Each side of a cleanroom cabinet needs a closing panel that one person can take off for service. The opening in the frame is 900 mm wide and 574 mm high. Four blocks inside it offer M5 threads, at 370 mm either side of the middle and 15 mm from the top and bottom edges. Their flat seats lie 6 mm outside the frame's face. Behind each seat a gap, 6 mm high along the frame's edge, runs back to 9 mm behind the frame's face. The cabinet holds mains gear, so the panel must be earthed: a bought 6.3 mm tab for the earth lead is stud-welded to its inner face, 330 mm from the middle towards the cabinet's front and 130 mm above the opening's lower edge.

The panel carries no load beyond a leaning hand. It should look flat, have no sharp edges within reach, and wipe clean. Forty a year.

A plain sheet of this size would drum and show its cut edges. I fold a shallow pan from 2 mm 5052 aluminium: the four returned edges stiffen it and turn the cut edges inward. It weighs about 3 kg, easy for one person. Laser cutting and folding need no tooling of their own, and a powder coat gives the wipeable surface. The coat insulates, so the earthing tab, which isn't drawn here, is welded on first and masked. Its place makes left and right panels, twenty of each a year.

The pan is 892 × 572 mm. That leaves 4 mm at each side and 1 mm above and below.

With its inner face on the blocks, the outside stands 8 mm proud of the frame. The edges are 16 mm deep overall, so they reach 8 mm behind the frame's face. They pass through the gap behind each seat and end 1 mm short of the block.

Four 5.5 mm holes match the threads. The corners are left open, which avoids welding and grinding. But each shows the cut ends of two folds in a 4 mm notch, and whoever lifts the panel off grips its cut rims. Left as the laser cuts them, these would miss the need for no sharp edges. So I have all cut edges and their corners rounded by 0.5 mm on the flat blank, before folding and coating. Of the sheet's 2 mm edge, 1 mm stays flat between the two rounds. The program draws the edges square.

CAD program (OpenSCAD, mm):

```openscad
// Side panel.

$fn = 96;

PROFILE = 40;
DECK_Z = 760;
DECK_T = 16;
FRAME_D = 980;
FRAME_LOW = 90;
FRAME_TOP = DECK_Z - DECK_T;
SPAN_Y = FRAME_D - 2 * PROFILE;
SILL_Z = FRAME_LOW + PROFILE;
LINTEL_Z = FRAME_TOP - PROFILE;
PANEL_T = 2;
PANEL_DEEP = 16;
PANEL_SIDE_GAP = 4;
PANEL_GAP = 1;
PANEL_H = LINTEL_Z - SILL_Z - 2 * PANEL_GAP;
BLOCK_X = 370;
BLOCK_HOLE = 15;
CLEAR_5 = 5.5;  // clearance hole for M5
BOTH = [-1, 1];
eps = 0.01;

// Area under a top edge at y = 0 with rounded corners, down to y = -deep.
module rounded_top(size, deep, r) {
    hull() {
        for (x = BOTH)
            translate([x * (size / 2 - r), -r])
                circle(r);
        translate([-size / 2, -deep])
            square([size, deep - r]);
    }
}

// Section of a sheet with both edges bent down, with an inside radius of so many thicknesses.
module folded(size, deep, t, inside = 1) {
    difference() {
        rounded_top(size, deep, (inside + 1) * t);
        translate([0, -t])
            rounded_top(size - 2 * t, deep - t + eps, inside * t);
    }
}

module drill(places, d, depth) {
    for (p = places)
        translate([p[0], eps, p[1]])
            rotate([90, 0, 0])
                cylinder(d = d, h = depth + 2 * eps);
}

PANEL_HOLES = [
    for (z = BOTH) for (x = BOTH)
        [x * BLOCK_X, z * (PANEL_H / 2 + PANEL_GAP - BLOCK_HOLE)]
];

// A sheet folded back at all four edges; its outer face lies on y = 0.
// Its cut edges and their corners are drawn square, but are rounded by 0.5 on the flat blank.
module panel_pan(span, deep = PANEL_DEEP) {
    width = span - 2 * PANEL_SIDE_GAP;
    linear_extrude(height = PANEL_H - 4 * PANEL_T, center = true)
        folded(width, deep, PANEL_T);
    rotate([0, -90, 0])
        linear_extrude(height = width - 4 * PANEL_T, center = true)
            folded(PANEL_H, deep, PANEL_T);
}

difference() {
    panel_pan(SPAN_Y);
    drill(PANEL_HOLES, CLEAR_5, PANEL_T);
}
```
